- Guides a fibre plug into an optical module, holds it and seats the module's own ferrule.
- Datum: x from nose face inward, y and z from the port's axis.
- Plug, IEC 61754-7: body 8.7 × 5.1 opening, key slot 3.1 wide on the lower side; ridges 9.6 across, caught at x 1.6. Its outer sleeve slides over the catches and locks them.
- Ferrule: 6.4 × 2.5, face at x 9.9; collar 7 × 3 with its front at x 15.9, pressed forward with 22 N.
- Housing: opening 12.6 wide and 8 high behind x 4.1; side slots, |y| up to 7.6, take a flange with its front at x 9.5. A recess in the floor, 5.2 wide and 0.5 deep, x 4.3–11.9, admits it one way up.
- Tug on the plug: 50 N outward.
- 0 to 70 °C; 50,000 a year.

The plug needs rigid guidance but yielding catches, and one moulding in PBT-GF30 gives both. Stiff guides surround the port from x 5.4, with flared entries. Two fingers, 0.8 × 2.5 mm, stand free in slits 0.5 mm wide.

Each finger bends 0.45 mm as a ridge passes. Over 7.7 mm the strain is 1.5 × 0.8 × 0.45 / 7.7² = 0.9 %. This plastic takes about 1.5 % once and 60 % of that, 0.9 %, in repeated use, so the fingers are at the limit with nothing in reserve. Moulded samples must go through repeated matings with a plug before the part is released. Entry flanks are at 30° and holding flanks are steeper, at 60°.

Half the tug, 25 N, gives 12.5 MPa of tension in a finger. It acts about 0.63 mm off the finger's middle, which adds 59 MPa of bending, 71 MPa in all.

A flange 14.8 mm wide and 1.5 mm thick passes the load to the housing. Behind it a sleeve with 0.9 mm walls holds the ferrule with 0.15 to 0.25 mm of play, and its end at x 15.9 is the ferrule's shoulder. A keel fits the floor recess, so the key cannot end up on the wrong side.

The model, in FreeCAD:

```python
"""MPO receptacle."""

from math import radians, sqrt, tan

import FreeCAD as App
import Part
from FreeCAD import Vector

WIDTH = 18.35
SIDE = WIDTH / 2
PLAY = 0.1
DRAFT = 1
LEAN = tan(radians(DRAFT))
BAY_R = 0.4
BAY_DRAFT = 1.5
MOUTH_H = 8
FLARE = 0.4
PORT_W, PORT_H, KEY_W, KEY_H, RIDGE_W, CATCH_X = 8.7, 5.1, 3.1, 0.75, 9.6, 1.6
FACE_X = CATCH_X + 8.3  # optical plane
FINGER_X, FINGER_T, FINGER_H, LEAD, JOG_X, JOG_END = 0.3, 0.8, 2.5, 0.5, 4.6, 5.4
GUIDE_X, GUIDE_Y, FLARE_L, SLIT_Z = 4.6, 3.6, 0.6, FINGER_H / 2 + 0.5
COLLAR_X, PORT_END, COLLAR_END, KEEL_Y, KEEL_H = 9, 10.4, 11.6, 2.4, 0.5
FLANGE_X, FLANGE_END, FLANGE_Y, FLANGE_H, SLEEVE_WALL, MT_PLAY = 9.5, 11, 7.4, 5.8, 1, 0.15
MT_W, MT_H, MT_L, MT_COLLAR = 6.4, 2.5, 8, (2, 7, 3)
MT_END = FACE_X + MT_L

ORIGIN, Y_AXIS, Z_AXIS = Vector(0, 0, 0), Vector(0, 1, 0), Vector(0, 0, 1)


def block(x0, x1, y0, y1, z0, z1):
    """A box by its faces."""
    return Part.makeBox(x1 - x0, y1 - y0, z1 - z0, Vector(x0, y0, z0))


def prism(points, direction):
    """A closed polygon, extruded."""
    return Part.Face(Part.makePolygon(points + points[:1])).extrude(direction)


def drafted(outline, radius, height, draft):
    """A right-angled, counterclockwise outline with round corners, narrowing up and down from z = 0."""
    points = [Vector(x, y, 0) for x, y in outline]
    inset = height * tan(radians(draft))
    faces, corners = [], []
    for i, point in enumerate(points):
        back = (points[i - 1] - point).normalize()
        ahead = (points[(i + 1) % len(points)] - point).normalize()
        turn = ahead.cross(back).z  # 1 at outer corners, -1 at inner ones
        centre = point + (back + ahead) * radius
        arcs = []
        for r, z in ((radius, 0), (radius - turn * inset, height)):
            c = centre + Vector(0, 0, z)
            arcs.append((c - ahead * r, c - (back + ahead) * (r * sqrt(0.5)), c - back * r))
        corners.append(arcs)
        faces.append(Part.makeLine(arcs[0][0], arcs[1][0]).revolve(centre, Z_AXIS, 90 * turn))

    for i, (foot, top) in enumerate(corners):
        last_foot, last_top = corners[i - 1]
        side = [last_foot[2], foot[0], top[0], last_top[2], last_foot[2]]
        faces.append(Part.Face(Part.makePolygon(side)))

    for end in (0, 1):
        edges = []
        for i, arcs in enumerate(corners):
            edges.append(Part.makeLine(corners[i - 1][end][2], arcs[end][0]))
            edges.append(Part.Arc(*arcs[end]).toShape())
        faces.append(Part.Face(Part.Wire(edges)))

    half = Part.Solid(Part.Shell(faces))
    return half.fuse(half.mirror(ORIGIN, Z_AXIS))


def tunnel(x0, x1, width, z0, z1, wider):
    """A rectangular passage along X, wider all round at x1."""
    sections = []
    for x, grow in ((x0, 0), (x1, wider)):
        y, low, top = width / 2 + grow, z0 - grow, z1 + grow
        sections.append(Part.makePolygon([
            Vector(x, -y, low), Vector(x, y, low), Vector(x, y, top), Vector(x, -y, top),
            Vector(x, -y, low),
        ]))
    return Part.makeLoft(sections, True)


inner, ridge, slope = PORT_W / 2, RIDGE_W / 2, tan(radians(30))
outer, high, sleeve_end = ridge + FINGER_T, MOUTH_H / 2 - PLAY, MT_END - MT_COLLAR[0]
lag = FINGER_T * tan(radians(15))

# collar, and the stiff guides round the plug
plan = [
    (JOG_END, -outer), (COLLAR_END, -outer), (COLLAR_END, outer), (JOG_END, outer),
    (JOG_END, GUIDE_Y), (GUIDE_X, GUIDE_Y), (GUIDE_X, -GUIDE_Y), (JOG_END, -GUIDE_Y),
]
receptacle = drafted(plan, 0.3, high, DRAFT)

flange = drafted(
    [
        (FLANGE_X, -FLANGE_Y), (FLANGE_END, -FLANGE_Y),
        (FLANGE_END, FLANGE_Y), (FLANGE_X, FLANGE_Y),
    ],
    BAY_R, FLANGE_H / 2, BAY_DRAFT,
)
receptacle = receptacle.fuse(flange)

# sleeve round the ferrule
sleeve_y, sleeve_z = MT_W / 2 + SLEEVE_WALL, MT_H / 2 + SLEEVE_WALL
receptacle = receptacle.fuse(
    block(PORT_END, sleeve_end, -sleeve_y, sleeve_y, -sleeve_z, sleeve_z)
).removeSplitter()
root = [
    e for e in receptacle.Edges
    if abs(e.CenterOfMass.x - COLLAR_END) < 0.1
    and abs(e.CenterOfMass.y) < PORT_W / 2
    and abs(e.CenterOfMass.z) < PORT_H / 2
]
receptacle = receptacle.makeFillet(BAY_R, root)

keel = block(GUIDE_X + 0.1, COLLAR_END - 0.1, -KEEL_Y, KEEL_Y, -high - KEEL_H + PLAY, -high)
uprights = [
    e for e in keel.Edges
    if abs(e.Vertexes[0].Point.z - e.Vertexes[1].Point.z) > 0.01
]
keel = keel.makeFillet(BAY_R, uprights)
receptacle = receptacle.fuse(keel)

# windows for the fingers
receptacle = receptacle.cut(block(0, COLLAR_X, -SIDE, SIDE, -SLIT_Z, SLIT_Z))

# lead-in of the side guides
lead_in = [
    (JOG_END, -inner - FLARE), (JOG_END + FLARE_L, -inner),
    (JOG_END + FLARE_L, inner), (JOG_END, inner + FLARE),
]
receptacle = receptacle.cut(
    prism([Vector(x, y, -PORT_H / 2) for x, y in lead_in], Vector(0, 0, PORT_H))
)

# 30 degrees in, 60 out; the plug's sleeve locks them
profile = [
    (COLLAR_X + 1, outer), (COLLAR_X, outer), (COLLAR_X, inner + FINGER_T),
    (JOG_END + lag, inner + FINGER_T), (JOG_X + lag, outer),
    (FINGER_X, outer), (FINGER_X, inner + LEAD), (FINGER_X + LEAD / slope, inner),
    (CATCH_X - (ridge - inner) * slope, inner),
    (CATCH_X, ridge), (JOG_X, ridge), (JOG_END, inner), (COLLAR_X + 1, inner),
]
finger = prism([Vector(x, y, -FINGER_H / 2) for x, y in profile], Vector(0, 0, FINGER_H))
heel = Vector(COLLAR_X, inner + FINGER_T, 0)
finger = finger.makeFillet(
    BAY_R, [min(finger.Edges, key=lambda e: (e.CenterOfMass - heel).Length)]
)
receptacle = receptacle.fuse(finger).fuse(finger.mirror(ORIGIN, Y_AXIS))

# the port, with its lead-in
flare = PORT_H / 2 + LEAN / 2 * (PORT_END - GUIDE_X)
edge = [(PORT_END, PORT_H / 2), (GUIDE_X + FLARE_L, flare), (GUIDE_X, flare + FLARE)]
edge += [(x, -z) for x, z in edge[::-1]]
receptacle = receptacle.cut(
    prism([Vector(x, -PORT_W / 2, z) for x, z in edge], Vector(0, PORT_W, 0))
)

key_lean = tan(radians(DRAFT / 2))
key_z = -PORT_H / 2 - KEY_H
receptacle = receptacle.cut(
    tunnel(PORT_END, GUIDE_X, KEY_W, key_z, 0, (PORT_END - GUIDE_X) * key_lean)
)
# lead-in of the keyway
receptacle = receptacle.cut(tunnel(GUIDE_X + FLARE_L + 0.1, GUIDE_X, KEY_W, key_z, 0, FLARE))

mt_z = (MT_H + MT_PLAY) / 2
receptacle = receptacle.cut(
    tunnel(PORT_END, PORT_END + MT_L, MT_W + MT_PLAY, -mt_z, mt_z, MT_L * key_lean)
)

result = receptacle.removeSplitter()
Part.show(result)
```
